A toy dinosaur rolls on wheels hidden in its feet, and this is the inner half of the left foot. From the rear wheel's axle in the seam plane, the floor is 14 mm below; a 22 mm free front wheel, 6 mm wide, turns 64 mm forward and 3 mm down on a 2 mm steel pin, 12 mm long, that this half must grip. A gearbox rail, its face 8.7 mm inward, is clamped by screws 29 and 47 mm forward and 5.6 mm down; the thigh's 6.25 mm eye swings 1 mm forward and 14 mm up, 13.3 to 16.1 mm inward; and a link 10.3 to 13.3 mm inward brings a 4 mm peg, pointing inward from 19.7 to 23.2 mm, to 34 mm forward and 24 mm up. A toe cap slides on from the front: its 10 mm wide hook reaches under the foot's top 54 mm forward and 13 mm up, and an upright screw in the seam plane, 83 mm forward, holds it on a seat 5 mm down. A heel spur's T-shaped tang, 2.8 mm wide, lies across the seam 12 to 19 mm back and 2 to 9 mm up, where the two halves trap it. The outer half is joined by a further screw 18.2 mm back and 4 mm down, the foot carries about 4 N on carpet with 3 mm of pile, and 100,000 are made a year.

Two pivots on this half keep the sole level, so both belong to one stiff moulding. For the thigh there is a 6 mm trunnion, cored to keep its wall even. For the link a hollow tower rises from the foot's top, at its inner flank, and reaches 22 mm inward. Its 2 mm wall has a 4.25 mm hole for the peg, and it is open toward the seam, where the link swings.

The sole lies 10 mm below the axle, 4 mm off the floor, which clears the carpet. The front wheel comes through a slot with 0.6 mm at each side. A post beside it has a 1.97 mm hole that bites on the pin's knurl.

Two tubes reach to the gearbox's rail, so the long screws clamp gearbox and both halves at once. The heads sit in bores on this inner side, out of sight.

ABS, 2 mm thick, is moulded and parted at the seam; it is tough and takes the outer skin's colour.

CAD program (CadQuery, mm):

```python
"""Left foot inner. x is outward from the seam plane, y rearward, z up from the floor; the rear wheel's axle is at y 131, z 14."""

import math
import cadquery as cq

ANKLE = (130, 28)
LINK_LOW = (97, 38)
DRIVE_D, IDLER_D = 28, 22
DRIVE_WHEEL, IDLE_WHEEL = (131, DRIVE_D / 2), (67, IDLER_D / 2)
WALL = 2
DRAFT = 1
SEAM = 0.1
PLAY = 0.25
GROOVE_W, GROOVE_DEPTH = 0.7, 0.5  # panel lines
SPIGOT = 1
CLEAR_D, HEAD_ROOM_D, BOSS_D, TUBE_D, SEAT = 2.4, 4.6, 4.4, 6.8, 2  # SEAT: what lies under a head
PIN_L = 12
PIN_TIGHT = 1.97
SHIN_X = 16.1
SOLE = 4
FOOT_SIDE = [(65.5, SOLE), (78, 32), (113, 32), (141, 26), (147, SOLE)]
FOOT_STEP = [(62, SOLE), (73.5, 29.5), (82, 29.5), (78, SOLE)]
FOOT_WIDTH = [(21.5, 50), (21.5, 105), (15, 120), (13.4, 150)]  # half width of the sole at y
FOOT_LEAN, STEP_X = 2.5, 20.9  # the flanks lean out from the sole
FOOT_COLLAR = [(82, 26), (82.5, 42), (112, 40), (114, 26)]
HEEL_GROOVE = ((123, 6.5), (123, 15.5))
ANKLE_NOTCH = [(109, 36), (118, 25), (119, 17), (141, 17), (152, 20), (152, 36)]
ANKLE_POST = [(113, 15), (115, 33), (126, 38), [134.5, 37], (140, 29.5), [150, 17.5], (154, 6), (140, 6)]
POST_X, COLLAR_X = 13, 6.5
RAIL_HALF = 4
RAIL_Y = -5.6
MOUNTS = [(29, RAIL_Y), (47, RAIL_Y)]
FOOT_BOX_X = -4.7
FOOT_NOSE, NOSE_X = [(53, SOLE + 0.1), (53.5, 19), (60, 25), (78, 25), (78, SOLE + 0.1)], 7  # houses the idle wheel
TOWER, TOWER_X, TOWER_BACK = [(85, 26), (86, 46), (104, 46), (105, 26)], 22, 13.7
IDLER_W = 6
TRUNNION_D = 6
TOE_SCREW_Y, TOE_SEAT, HEEL_SCREW = 48, 9, (149.2, 10)
TOE_WEB = [(0, 46.4), (2.9, 46.4), (6.6, 52.6), (6.6, 54), (0, 54)]  # ties the seat of the toe screw to the nose's side wall, in plan
TOE_HOOK = [(73.5, 36.7), (73.65, 25.3), (77.5, 25.3), (77.6, 26.9), (77, 27.3), (75.65, 27.3), (75.6, 29.9), (75, 29.9), (75, 36.7)]  # holds the toe cap's rear under the step of the foot
TOE_HOOK_HALF = 5
SPUR_TANG, SPUR_TANG_HALF = [(150.3, 19), (147.3, 23), (145, 21.8), (144.4, 22.8), (143.3, 22.2), (146.5, 16), (147.6, 16.6), (147.1, 17.5)], 1.4  # a T that the shells trap
LINK_PEG_D = 4


def strokes(points):
    """The edges through corners (a, b); a point in square brackets lies on an arc between its neighbours."""
    edges, ring = [], [*points, points[0]]
    for k, p in enumerate(points):
        if isinstance(p, list):
            edges.append(cq.Edge.makeThreePointArc(cq.Vector(*ring[k - 1]), cq.Vector(*p), cq.Vector(*ring[k + 1])))
        elif not isinstance(ring[k + 1], list):
            edges.append(cq.Edge.makeLine(cq.Vector(*p), cq.Vector(*ring[k + 1])))
    return edges


def inset(points, by):
    """The same outline, smaller by so much all round."""
    edges, out = strokes(points), []
    turn = math.copysign(1, sum(p[0] * q[1] - q[0] * p[1] for p, q in zip(points, [*points[1:], points[0]])))
    inward = lambda edge, t: cq.Vector(0, 0, turn).cross(edge.tangentAt(t))
    k = -1
    for p in points:
        if isinstance(p, list):
            arc = edges[k]
            center = arc.arcCenter()
            sense = math.copysign(1, inward(arc, 0).dot(arc.startPoint() - center))
            way = (cq.Vector(*p) - center).normalized() * sense
        else:
            k += 1
            a, b = inward(edges[k - 1], 1), inward(edges[k], 0)
            way = (a + b) * (1 / (1 + a.dot(b)))
        out.append(type(p)((p[0] + way.x * by, p[1] + way.y * by)))
    return out


def slab(points, start, end, wall=0, draft=DRAFT):
    """The outline, less wall all round, drawn along x from start, where it has its size, to end."""
    lean = abs(end - start) * math.tan(math.radians(draft))
    wires = [
        cq.Wire.assembleEdges(strokes(inset(points, wall + more))).moved(cq.Location(cq.Plane.named("YZ", (x, 0, 0))))
        for x, more in ((start, 0), (end, lean))
    ]
    return cq.Workplane(obj=cq.Solid.makeLoft(wires, True))


def peg(at, d, start, end, draft=DRAFT):
    """A round post or hole along x, d across at start; it narrows toward end by the draft."""
    high = abs(end - start)
    tip = d / 2 - high * math.tan(math.radians(draft))
    way = cq.Vector(math.copysign(1, end - start), 0, 0)
    return cq.Workplane(obj=cq.Solid.makeCone(d / 2, tip, high, cq.Vector(start, *at), way))


def drill(at, d, start, end):
    return cq.Workplane("YZ", origin=(start, *at)).circle(d / 2).extrude(end - start)


def oblong(a0, a1, b0, b1):
    return [(a0, b0), (a1, b0), (a1, b1), (a0, b1)]


def foot_body(wall=0):
    plan = [(5, 50), *((wall - x, y) for x, y in FOOT_WIDTH), (5, 150)]
    flanks = cq.Solid.extrudeLinear(
        cq.Wire.makePolygon([cq.Vector(x, y, SOLE - 1) for x, y in plan], close=True),
        [],
        cq.Vector(-32 * math.tan(math.radians(FOOT_LEAN)), 0, 32),
    )
    post_x = wall - POST_X
    return (
        slab(FOOT_SIDE, 0, -24, wall, 0.6)
        .intersect(flanks)
        .union(slab(FOOT_STEP, 0, wall - STEP_X, wall, 0.6))
        .cut(slab(ANKLE_NOTCH, -24, post_x, -wall))
        .union(slab(ANKLE_POST, 0, post_x, wall))
        .union(slab(FOOT_COLLAR, 0, wall - COLLAR_X, wall))
        .union(slab(FOOT_NOSE, 0, wall - NOSE_X, wall))
        .union(slab(TOWER, 0, wall - TOWER_X, wall, 0.6))
    )


def mounts(at):
    return [(at[0] - u, at[1] + v) for u, v in MOUNTS]


def post(at, d, start, end):
    """A boss that is d across at its free end, start, and widens toward the wall."""
    return peg(at, d, start, end, -0.6)


def screw_holes():
    """The holes for the heel screw and for the two long screws."""
    rail = FOOT_BOX_X - RAIL_HALF
    holes = [
        drill(HEEL_SCREW, BOSS_D + 0.15, 1, -SPIGOT),
        drill(HEEL_SCREW, CLEAR_D, 0, -34),
        post(HEEL_SCREW, HEAD_ROOM_D, -(SPIGOT + SEAT), -34),
    ]
    for at in mounts(DRIVE_WHEEL):
        holes += [post(at, HEAD_ROOM_D, rail - SEAT, -30), drill(at, CLEAR_D, 0, -30)]
    return holes


def foot_mouths():
    """The slots for the idle wheel and the toe cap's hook, and the way of the link."""
    idler = slab(oblong(IDLE_WHEEL[0] - 10.5, IDLE_WHEEL[0] + 10.5, 0, SOLE + 2.6), 0, -(IDLER_W / 2 + 0.6))
    (step_y, step_z), half = FOOT_STEP[1], -(TOE_HOOK_HALF + PLAY)
    notch = slab(oblong(60, TOE_HOOK[5][0] + SEAM, FOOT_NOSE[2][1], 40), 0, half).intersect(
        slab(oblong(step_y - 3, 80, 20, step_z + 1), 0, 2 * half, draft=4)
    )
    return [idler, notch, slab(oblong(TOWER[0][0] - 0.4, TOWER[3][0] + 1, 29.4, 50), 0, -TOWER_BACK)]


def make_left_foot_inner():
    rail, long = FOOT_BOX_X - RAIL_HALF, mounts(DRIVE_WHEEL)  # two long screws pass the gearbox's rail
    axle = post(IDLE_WHEEL, 5.5, -(IDLER_W / 2 + PLAY), -24)
    tubes = [post(HEEL_SCREW, TUBE_D, 0, -34)] + [post(at, TUBE_D - 0.4, rail, -30) for at in long]

    cavity = foot_body(WALL)
    for shape in (axle, *tubes):
        cavity = cavity.cut(shape)
    shell = foot_body().cut(cavity)

    shell = shell.union(drill(ANKLE, TRUNNION_D, -(POST_X - 1), -(SHIN_X + 0.1)))
    toe_boss = (
        cq.Workplane("XY", origin=(0, TOE_SCREW_Y, SOLE + 0.3))
        .moveTo(0, -TUBE_D / 2)
        .threePointArc((-TUBE_D / 2, 0), (0, TUBE_D / 2))
        .close()
        .extrude(TOE_SEAT - SOLE - 0.3)
    )
    toe_web = (
        cq.Workplane("XY", origin=(0, 0, SOLE))
        .polyline([(-x, y) for x, y in TOE_WEB])
        .close()
        .extrude(TOE_SEAT - SOLE)
        .intersect(slab(oblong(TOE_SCREW_Y - 2, FOOT_NOSE[0][0] + 2, SOLE + 0.5, TOE_SEAT - 0.3), 0, -NOSE_X))
    )
    shell = shell.union(toe_boss).union(toe_web)

    toe_screw = cq.Workplane("XY", origin=(0, TOE_SCREW_Y, 0))
    (groove_y, groove_low), (_, groove_high) = HEEL_GROOVE
    heel_groove = (
        cq.Workplane("YZ", origin=(-20, 0, 0))
        .polyline(oblong(groove_y - GROOVE_W / 2, groove_y + GROOVE_W / 2, groove_low, groove_high))
        .close()
        .extrude(7)
        .cut(foot_body(GROOVE_DEPTH))
    )
    for shape in (
        *screw_holes(),
        toe_screw.circle(HEAD_ROOM_D / 2).extrude(TOE_SEAT - SEAT),
        cq.Workplane("XY", origin=(0, TOE_SCREW_Y, 0)).circle(CLEAR_D / 2).extrude(12),
        drill(IDLE_WHEEL, PIN_TIGHT, 0, -(PIN_L / 2 + 0.1)),
        peg(ANKLE, 2.8, 0, -(SHIN_X - 1.5)),
        *foot_mouths(),
        slab(SPUR_TANG, 0, -(SPUR_TANG_HALF + 0.05), wall=-0.1),
        drill(LINK_LOW, LINK_PEG_D + PLAY, -15, -30),
        heel_groove,
    ):
        shell = shell.cut(shape)
    return shell


result = make_left_foot_inner()
```
